Three M6 bolts hold a steel ankle adapter on the carbon leaf of a prosthetic foot. Something under the leaf has to receive them, spread their pull, and stay still while the fitter tightens from above.

Along the leaf's flat underside, x toward the toe, the bolts are at (−34, 0), (−22.5, 10) and (−22.5, −10). They reach 6 mm below the leaf. The leaf's tail is 46 mm wide and ends at x = −47.5, with corners of 22 mm radius; a rubber core starts at x = −14. A glass ply on each face of the tail parts its carbon from steel.

Each bolt is tightened to about 9 kN. Walking adds 2 kN at the rear one, and an extreme load 5.6 kN. The place is wet and never cleaned. Keep it light, since it hangs at the end of a leg. Yearly need: 1,000.

One plate with three threads cannot turn, so no spanner is needed below, and there is one loose piece to hold instead of three. It is cut by laser from 6 mm stainless 304, then tapped in a jig. The thickness matches the bolts' reach: they end flush and have one diameter of thread.

Round each hole stands a 13 mm lobe. Even if all the clamping stays under the lobes, 9,000 N on 98 mm² of leaf is 91 MPa, square to the plies. The extreme load brings the rear bolt to 14,600 N at the very most, which is 148 MPa; carbon laminate bears some 200 MPa that way. Between the lobes the outline draws in on 6 mm radii, which takes off metal that clamps nothing and leaves no sharp inner corner.

The front lobes end at x = −16, 2 mm clear of the rubber. Tumbling takes the burr off the edges that lie against the leaf, so they don't cut through its glass ply.

CAD program (CadQuery, mm):

```python
"""Nut plate. Its upper face, at z = 6, lies against the leaf's underside; x and y are as in the brief."""

import math
import cadquery as cq

BOLTS = [(-34, 0), (-22.5, -10), (-22.5, 10)]  # 10 N m clamps each with 9 kN; the rear one is pulled with 2 kN at toe-off, 5.6 kN at most
BOLT_D = 6
NUT_T, NUT_LOBE, NUT_WAIST = 6, 13, 6


def waist(p, q):
    """The start, middle and end of the hollow arc that joins the lobes round p and q."""
    lobe = NUT_LOBE / 2
    reach = lobe + NUT_WAIST
    along = q - p
    out = cq.Vector(along.y, -along.x).normalized()
    centre = (p + q) * 0.5 + out * math.sqrt(reach**2 - (along.Length / 2) ** 2)
    return (
        p + (centre - p) * (lobe / reach),
        centre - out * NUT_WAIST,
        q + (centre - q) * (lobe / reach),
    )


def nut_plan():
    a, b, c = [cq.Vector(x, y) for x, y in BOLTS]
    middle = (a + b + c) * (1 / 3)
    waists = [waist(a, b), waist(b, c), waist(c, a)]
    start = waists[0][0]
    outline = cq.Workplane("XY").moveTo(start.x, start.y)
    for i, bolt in enumerate((b, c, a)):
        _, hollow, end = waists[i]
        tip = bolt + (bolt - middle).normalized() * (NUT_LOBE / 2)
        following = waists[(i + 1) % 3][0]
        outline = outline.threePointArc(hollow, end).threePointArc(tip, following)
    return outline.close()


def make_nut_plate():
    return (
        nut_plan()
        .extrude(NUT_T)
        .faces(">Z")
        .workplane(origin=(0, 0, 0))
        .pushPoints(BOLTS)
        .hole(BOLT_D)
    )


result = make_nut_plate()
```
